A tractor in two halves bends about an upright kingpin. This part carries the pin's two lugs and joins them to the rear half's end plate, which is 100 mm wide, 320 high and 10 thick and can be drilled to suit. Take the centre of that plate's front face as datum. The kingpin's axis lies 70 mm ahead. The lugs are 15 mm thick and 84 wide at the root, and fill the heights from -113 to -98 and from 98.8 to 113.8 mm. Behind the end plate, two 40 mm square tubes are welded on the centre line at heights of ±130 mm. The steering loads the pin with up to 7,000 N fore and aft, 40 mm above the datum. Between the lugs a knuckle turns on the pin; at full lock it comes back to 21 mm ahead of the datum, at the end plate's side edge. The lugs' bores must line up, and the joint must come apart. Ten are needed a year.

The bores can only be true if they are cut after welding, so this plate and its lugs form a weldment small enough for a mill, screwed on afterwards. It is laser-cut from S355 to the end plate's outline, 100 × 320 mm, and is 20 mm thick.

Four M10 threads sit at ±35 and ±130 mm. There the screw heads clear the tubes behind by 7 mm, and the lugs' centres are only 24 mm away. The upper pair takes 7,000 × 170 / 260 = 4,580 N, which is 39 MPa in each screw. Bending between lug and screws is 4,580 × 24 / 6,670 = 16 MPa. The thickness gives the threads two diameters of depth and keeps the plate stiff under the weld. It can't grow: at full lock the knuckle passes the plate's edge with 1 mm to spare. Two 5 mm pin holes on a diagonal fix its place, so it returns to the same position.

The part in OpenSCAD (millimetres):

```openscad
// Clevis back, drawn from the brief's datum: x points right, y down and z ahead.

$fn = 96;
eps = 0.01;

SIDES = [-1, 1];
LOW = 300;
PIVOT_PLATE = [100, 320];
PIVOT_ARM_Z = 560;
CLEVIS_Z = (LOW + PIVOT_ARM_Z) / 2;
CLEVIS_BACK = 20;
CLEVIS_SCREWS = [for (s = SIDES, z = [LOW, PIVOT_ARM_Z]) [s * 35, z - CLEVIS_Z]];
CLEVIS_PINS = [for (s = SIDES) [s * 35, s * 60]];
ARM_PIN = 5;

t = CLEVIS_BACK;
screw_holes = 10;
corner = 8;

module circles(d, points) {
    for (p = points)
        translate([p.x, p.y, -eps])
            cylinder(d = d, h = t + 2 * eps);
}

module plate() {
    difference() {
        linear_extrude(t)
            offset(r = corner)
                square([PIVOT_PLATE.x - 2 * corner, PIVOT_PLATE.y - 2 * corner], center = true);
        circles(screw_holes, CLEVIS_SCREWS);
        circles(ARM_PIN, CLEVIS_PINS);
    }
}

plate();
```
